Background: a sign arm 912 mm long shows text on both faces. Between its two rails it needs a backing plate. x runs from the arm's inner end, z from mid-height.

- Rails: aluminium ribs touch one face from z = ±62 outward. M5 screws at z = ±68.5 and x = 15, 50, 304, 608, 862 and 897.
- Three display modules a face, each 304 × 152 mm and 0.38 kg, held by magnets at ±120 and ±36 mm from its middle and pulled off by hand.
- Converters, 60 × 40 mm, at x = 257, 561 and 865; M3 screws at ±24 mm. Each sheds about 4 W, which must reach the rails.
- Controller at x = 456, M3 at ±35 mm. Circuit board at x = 152, on pressed-in M3 standoffs at ±45 and ±30 mm.
- Power leads cross to the other face at each module, and three of the controller's six data leads just under it, at z = -45.
- Someone may hang on the tip: 800 N of shear.
- The arm turns, so weight counts. 60 a year.

Magnets decide the material: the plate must be steel. I take 2 mm galvanised sheet, which needs no paint between plate and magnet. It stays flat, so one laser program cuts the outline, 912 × 150 mm, and every hole.

The long edges overlap the rails' ribs by 13 mm, where 5.5 mm holes take the M5 screws. That overlap also passes the converters' heat. Above and below each converter the sheet runs unbroken to both rails, so every window lies to one side of them.

Three windows of 40 × 18 mm pass the power leads, one to a module. One of 140 × 22 mm under the controller passes its three data leads to the other face. Others, of up to 120 × 100 mm, lighten the plate where no magnet or unit sits; together the windows take about 0.4 kg from 2.1 kg. All have 8 mm corners, so the shear of a hanging person finds no sharp notch.

The board's standoffs press into 4.2 mm holes, and the other units have 3.4 mm clearance holes.

The part in FreeCAD (millimetres):

```python
"""Long spine, drawn flat: the brief's z runs along y here, and the thickness along z."""

import FreeCAD as App
import Part
from FreeCAD import Vector

LED_L = 304
ARM_MODULES = (2, 2, 3)
RAIL_SCREW_Z = 68.5
RAIL_END_SCREWS = (15, 50)
SPINE_T, SPINE_H = 2, 150
BOARD_SCREW = (45, 30)
CONVERTER_X, CONVERTER_SCREW, CONTROLLER_SCREW = 105, 24, 35  # a converter to each pair of modules, from their middle
LEAD_WINDOW = (45, 48)
CLEARANCE = {3: 3.4, 4: 4.5, 5: 5.5, 6: 6.6, 8: 9, 10: 11, 12: 14}


def corners(x, y):
    return [(-x, -y), (x, -y), (x, y), (-x, y)]


STANDOFF_HOLE = 4.2  # for a self-clinching M3 standoff
CONTROLLER_X = 1.5 * LED_L


def converters(modules):
    return [(k + 0.5) * LED_L + CONVERTER_X for k in range(modules)]


def spine_unit_screws(modules):
    return [(x + s * span, 0) for x, span in ((CONTROLLER_X, CONTROLLER_SCREW), *((x, CONVERTER_SCREW) for x in converters(modules))) for s in (-1, 1)]


def rail_screws(modules):
    """Places along a rail, alike from both ends."""
    length = modules * LED_L
    return [*RAIL_END_SCREWS, *(k * LED_L for k in range(1, modules)), *(length - x for x in RAIL_END_SCREWS[::-1])]


def spine_windows(modules):
    """(x, z, width, height): they lighten the plate and pass the leads to the other face. Over and under each converter it stays whole, and takes the heat to both rails."""
    for_leads = [((k + 0.5) * LED_L + LEAD_WINDOW[0], LEAD_WINDOW[1], 40, 18) for k in range(modules)]
    return [(LED_L / 2 - 80, 0, 36, 96), (CONTROLLER_X - 20, -45, 140, 22), *for_leads, *((k * LED_L, 0, 24, 96) for k in range(1, modules)),
            *(((k + 0.5) * LED_L - 46, 0, 120, 100) for k in range(2, modules))]


def window(x, y, w, h):
    box = Part.makeBox(w, h, SPINE_T + 2, Vector(x - w / 2, y - h / 2, -1))
    return box.makeFillet(8, [e for e in box.Edges if e.BoundBox.ZLength > SPINE_T])


def hole(x, y, diameter):
    return Part.makeCylinder(diameter / 2, SPINE_T + 2, Vector(x, y, -1))


modules = ARM_MODULES[2]

plate = Part.makeBox(modules * LED_L, SPINE_H, SPINE_T, Vector(0, -SPINE_H / 2, 0))
cuts = [window(x, y, w, h) for x, y, w, h in spine_windows(modules)]
cuts += [hole(x, s * RAIL_SCREW_Z, CLEARANCE[5]) for x in rail_screws(modules) for s in (-1, 1)]
cuts += [hole(LED_L / 2 + x, y, STANDOFF_HOLE) for x, y in corners(*BOARD_SCREW)]
cuts += [hole(x, y, CLEARANCE[3]) for x, y in spine_unit_screws(modules)]

result = plate.cut(cuts)
Part.show(result)
```
